Please design the cap that holds a coupling's hub on the drive end of a turbine shaft.

- The shaft is 95 mm across with a 1 mm chamfer, and ends flush with the hub's outer face. That flush plane is the datum.
- The hub's flat face reaches from the shaft out to 125 mm across, broken only by the keyway, 25 mm wide and 5.4 mm deep. The cap must press on the hub and never on the shaft.
- An M24 × 80 bolt on the axis, tightened to 400 N m, pulls with about 98 kN. Under its 15 mm head lies a locking washer pair, 48.5 mm across and 4.6 mm thick. The shaft's thread is 54 mm deep.
- Cap, washers and head together may stand out 60 mm.

It turns at 1,000 rpm, 1,900 at runaway, in a dry place outside the casing. We build 30 a year.

The cap works as a thick plate: the bolt pushes in the middle and the hub pushes back at the rim. So it is thick in the middle, 28 mm, and cones down to a 12 mm rim. C45 bar suits a dry place, and the estimated 210 MPa under the bolt is still to be tested.

A recess 96 mm across and 1.5 mm deep clears the 95 mm shaft all round and keeps the cap's floor off its end. All the bolt's pull then reaches the hub. The rim is 110 mm across with a 1 mm chamfer, leaving a ring from 96 to 108 mm. The hub's keyway takes about 136 mm² of its 1,923 mm², so the pressure on it is 98 kN / 1,787 mm² = 55 MPa.

The hole is 25 mm for the M24 bolt, which enters the shaft by 45.9 mm, within its thread. The whole stack stands out 49.1 mm.

Hole, recess, rim and clamping face are turned in one chucking to keep them true to each other; the cone and the bolt's face follow in a second.

The model, in FreeCAD:

```python
"""End cap.

z = 0 is the recess's floor. The clamping face, at z = 1.5, lies on the flush plane of hub and shaft; the bolt's face is at z = -28.
"""

import FreeCAD as App
import Part
from FreeCAD import Vector

EDGE = 1
CAP_D, CAP_RIM = 110, 12
CAP_BOSS_D, CAP_W, CAP_HOLE_D = 84, 28, 25
CAP_RECESS_D, CAP_DRAW = 96, 1.5  # on a hub that is flush with the shaft's end, the cap's middle stays clear of the shaft

section = [
    Vector(CAP_HOLE_D / 2, 0, -CAP_W),
    Vector(CAP_BOSS_D / 2, 0, -CAP_W),
    Vector(CAP_D / 2, 0, CAP_DRAW - CAP_RIM),
    Vector(CAP_D / 2, 0, CAP_DRAW - EDGE),
    Vector(CAP_D / 2 - EDGE, 0, CAP_DRAW),
    Vector(CAP_RECESS_D / 2, 0, CAP_DRAW),
    Vector(CAP_RECESS_D / 2, 0, 0),
    Vector(CAP_HOLE_D / 2, 0, 0),
]
profile = Part.Face(Part.makePolygon(section + section[:1]))
cap = profile.revolve(Vector(0, 0, 0), Vector(0, 0, 1), 360)

result = cap
Part.show(result)
```
